- This is one side of a toy robot's box body. It joins the plates around it without glue and holds the power switch.
- Datum: y back from the front of the face, h up from the body's lower edge.
- Face plate, y = 0 to 3: slots 9.5 mm tall at h = 14 and 62.5.
- Rear plate, from y = 50: slot 10 mm tall at h = 16.5; the plate ends at h = 28.5.
- Roof, from h = 77: slot 10 mm long at y = 34.5. All slots are 3.2 mm wide, in 3 mm sheet.
- Cross plate: brings a sprung tab, 10.2 mm tall over its fingers for a 10 mm slot, at y = 31.5 to 34.5, h = 47.5.
- Rear door: turns on a 2.6 × 3 mm tab at y = 51.5, h = 71.
- A 2 mm axle, borne elsewhere, passes at y = 16.5, h = 15 and mustn't bind.
- Snap-in switch: window 19.8 × 12.9 mm, wall 2 to 3 mm, upright, pressed with 3 N.
- 20,000 a year.

Every neighbour meets this wall at an edge or a hole, so a flat 3 mm plywood plate, laser-cut, does the whole job. It is also the thickest wall that the switch accepts. The slots would take sheet up to 3.2 mm, which is 0.2 mm too thick for the switch, so each sheet for this wall is gauged before it is cut, and only sheet of 3.0 mm or less is used. Thicker sheet, up to 3.2 mm, goes to the plates around it, which hold no switch. A wall slightly under 3 mm still holds, since its tabs grip along their length and not across the sheet.

Each tab has two slits that make three fingers. The two front tabs are 0.2 mm longer than their slots, with the outer fingers cut free 5 mm into the wall so that they can spring. The rear and top tabs have short slits and only 0.05 mm of grip.

The door's tab measures 4.0 mm over its corners, so it turns in a 4.4 mm hole. A round ear of 4.3 mm radius carries that hole at the wall's rear edge and leaves 2.1 mm of wood around it.

The axle hole is 2.5 mm, 0.25 mm clear all round, so the wall only backs the axle up. The switch window sits at y = 13, h = 44.5, between the two front tabs and ahead of the cross plate's slot.

The model, in CadQuery:

```python
"""Left wall: the right wall with a window for the switch.

It is drawn flat: x is the brief's y, y is its h, and z points out of the body.
"""

import cadquery as cq

T = 3  # at most, by gauge: the switch takes no thicker wall
TAB = 10
FACE_TAB = 9.5
SLOT_PLAY = 0.2  # room for a thick sheet
SLOT_W = T + SLOT_PLAY
SLIT = 0.25  # two slits part a tab into three fingers
SLIT_ROOT = 1.5  # how far they run on past the root of a plain tab
GRIP = 0.05  # a plain tab is this much longer than its slot
SPRUNG_ROOT = 5  # a sprung tab's outer fingers are cut free on both sides, this far past its root
SPRUNG_GRIP = 0.2  # each of them gives half of this, at a strain of 0.8%
TAB_LEAD = (0.3, 0.9)  # lead-in: across, along
TAB_LAND = 0.4  # a finger bears only here, behind its lead-in
TAB_NECK = 0.05  # and stands this far clear of the slot at its root
BODY_H = 77
REAR_Y = 50  # rear edge of the walls
FACE_TAB_H = (14, 62.5)
REAR_TAB_H = 16.5
TOP_TAB_Y = 34.5
CROSS_Y = 31.5  # front of the cross plate
CROSS_H = 47.5
PIVOT_Y = REAR_Y + T / 2
PIVOT_H = 71
PIVOT_HOLE = 4.4
EAR_R = 4.3
AXLE_Y = 16.5
AXLE_H = 15
AXLE_HOLE = 2.5  # the walls only back the axle up, so that four holes don't bind it
SWITCH_Y = 13
SWITCH_H = 44.5
SWITCH_WINDOW = (19.8, 12.9)  # the standard's, for a wall of 2 to 3


def slit_tab(wall, x, y, way, length=TAB, sprung=True):
    """The wall with a three-fingered tab, rooted at x, y on its edge, that points at the angle way."""
    grip, root = (SPRUNG_GRIP, SPRUNG_ROOT) if sprung else (GRIP, SLIT_ROOT)
    half, neck, land = (length + grip) / 2, length / 2 - TAB_NECK, T - TAB_LEAD[1]
    flank = [(neck, 0), (half, land - TAB_LAND), (half, land), (half - TAB_LEAD[0], T)]
    plane = cq.Workplane("XY", origin=(x, y, 0)).transformed(rotate=(0, 0, way - 90))
    tab = plane.polyline(flank + [(-u, v) for u, v in reversed(flank)]).close().extrude(T)
    slits = (
        plane.pushPoints([(-length / 4, (T - root) / 2), (length / 4, (T - root) / 2)])
        .rect(SLIT, T + root)
        .extrude(T)
    )
    wall = wall.union(tab).cut(slits)
    if sprung:
        side_slits = (
            plane.pushPoints([(-neck - SLIT / 2, -root / 2), (neck + SLIT / 2, -root / 2)])
            .rect(SLIT, root)
            .extrude(T)
        )
        wall = wall.cut(side_slits)
    return wall


def make_right_wall():
    wall = cq.Workplane("XY", origin=(T, 0, 0)).box(REAR_Y - T, BODY_H, T, centered=False)
    pivot = cq.Workplane("XY", origin=(PIVOT_Y, PIVOT_H, 0))
    wall = wall.union(pivot.circle(EAR_R).extrude(T))
    wall = wall.cut(pivot.circle(PIVOT_HOLE / 2).extrude(T))
    for h in FACE_TAB_H:
        wall = slit_tab(wall, T, h, 180, FACE_TAB)
    wall = slit_tab(wall, REAR_Y, REAR_TAB_H, 0, sprung=False)
    wall = slit_tab(wall, TOP_TAB_Y, BODY_H, 90, sprung=False)
    wall = wall.cut(
        cq.Workplane("XY").center(CROSS_Y + T / 2, CROSS_H).rect(SLOT_W, TAB).extrude(T)
    )
    return wall.cut(
        cq.Workplane("XY").center(AXLE_Y, AXLE_H).circle(AXLE_HOLE / 2).extrude(T)
    )


window_h, window_y = SWITCH_WINDOW
result = make_right_wall().cut(
    cq.Workplane("XY").center(SWITCH_Y, SWITCH_H).rect(window_y, window_h).extrude(T)
)
```
